The robot's screen head hangs on a steel bracket, and the part between them is yours: it closes the head's rear and carries it. Depths run from the front of the glass, positions from the screen head's centre, in millimetres.

The front shell ends at depth 50 with a 192 × 292 outline and 42 mm corners. It has bosses for 2.9 mm screws at depth 26, at (±79, 98) and (±79, −102). The bracket is a 4.8 mm plate with its front face at depth 70 and holes for 4.2 mm thread-forming screws at (±50, −42) and (±39, 60). A rear housing butts against your part at depth 66. Cables pass through a 56 × 80 window centred at (0, −8). The head weighs 1.8 kg, leans back 15°, and is touched with up to 50 N. Indoors, wiped daily, 3,000 a year.

Two sets of screws decide the shape: one set must reach deep into the head, the other must bring its weight to the bracket.

It is a shallow dish, 16 mm deep, moulded in PC-ABS with a 2.5 mm wall and rounded rear edges. Four wells run from the rear face down to depth 26, so ordinary 9.5 mm screws reach the front shell's bosses. A long boss on the front shell would do the same, but would stand 59 mm tall and less than 8 mm thick: hard to vent in the mould and easily snapped.

Four bosses for the bracket stand 4 mm out of the rear face, to meet the steel at depth 70, and continue inward to depth 58. That gives 12 mm pilot holes, and a 16 mm screw holds over 11 mm. Fifty newtons at 100 mm above centre pull the lower pair with only 50 × 40 / 102 = 20 N. At the head's lower edge, 146 mm below centre, they pull the upper pair harder, with 50 × 104 / 102 = 51 N, and the head's weight adds at most 18 × 70 / 102 = 12 N. That is some 32 N a screw, still little for 11 mm of thread. The cable window matches the bracket's.

The model, in CadQuery:

```python
"""Head back."""

import math
import cadquery as cq

SIDES = (-1, 1)  # left, right
WALL = 2.5
DRAFT = math.tan(math.radians(1))
HEAD_SIZE = (192, 292)
HEAD_R = 42
BEZEL_D, BACK_D = 50, 66
BACK_SCREWS, BACK_SEAT = [(79 * s, z) for s in SIDES for z in (-102, 98)], 26
HEAD_SCREWS = [(y * s, z) for s in SIDES for y, z in ((50, -42), (39, 60))]
BRACKET_X = 70
HATCH = (56, 80, 8, (0, -8))  # for the cables, through the bracket and the head's back


def pegs(x, points, way, length, d, end_d):
    """Cones from x along +x or -x (way 1 or -1), that end at end_d."""
    cone = cq.Solid.makeCone(d / 2, end_d / 2, length, cq.Vector(0, 0, 0), cq.Vector(0, 0, way))
    return cq.Workplane("YZ", origin=(x, 0, 0)).pushPoints(points).eachpoint(lambda loc: cone.moved(loc), True, True)


def bosses(x, way, length, screw):
    return pegs(x, HEAD_SCREWS, way, length, 2.2 * screw, 2.2 * screw + 1.2 * DRAFT * length)


def pilots(x, way, length, screw):
    """The cored holes for thread-forming screws."""
    return pegs(x, HEAD_SCREWS, way, length, 0.8 * screw, 0.8 * screw - 1.1 * DRAFT * length)


def head_outline(x, inset):
    y, z, r = HEAD_SIZE[0] / 2 - HEAD_R, HEAD_SIZE[1] / 2 - HEAD_R, HEAD_R - inset
    return (
        cq.Workplane("YZ", origin=(x, 0, 0))
        .moveTo(y + r, -z)
        .line(0, 2 * z)
        .tangentArcPoint((-r, r))
        .line(-2 * y, 0)
        .tangentArcPoint((-r, -r))
        .line(0, -2 * z)
        .tangentArcPoint((r, -r))
        .line(2 * y, 0)
        .tangentArcPoint((r, r))
        .close()
        .val()
    )


def back_body(depth=0):
    levels = [
        (BEZEL_D - depth, depth),
        (BEZEL_D + 2, depth + 0.03),
        (BACK_D - 5 - depth / 3, 1 + depth),
        (BACK_D - 1.5 - 0.8 * depth, 2 + 0.8 * depth),
        (BACK_D - depth, 5 + depth / 2),
    ]
    return cq.Workplane(obj=cq.Solid.makeLoft([head_outline(x, inset) for x, inset in levels], True))


def back_wells(depth):
    return pegs(BACK_SEAT + WALL - depth, BACK_SCREWS, 1, BACK_D - BACK_SEAT - 1, 7 + 1.6 * depth, 8.2 + 1.6 * depth)


screw_holes = cq.Workplane("YZ", origin=(BACK_SEAT - 1, 0, 0)).pushPoints(BACK_SCREWS).circle(3.3 / 2).extrude(5)

width, height, radius, at = HATCH
hatch = (
    cq.Workplane("YZ", origin=(BACK_D - 5, *at))
    .rect(width, height)
    .extrude(6)
    .edges("|X")
    .fillet(radius)
)

back = (
    back_body()
    .cut(back_body(WALL))
    .union(bosses(BRACKET_X - 12, 1, 7, 4.2))
    .union(bosses(BRACKET_X, -1, 5, 4.2))
    .union(back_wells(WALL))
    .cut(back_wells(0))
    .cut(pilots(BRACKET_X, -1, 12.5, 4.2))
    .cut(screw_holes)
    .cut(hatch)
)

result = back
```
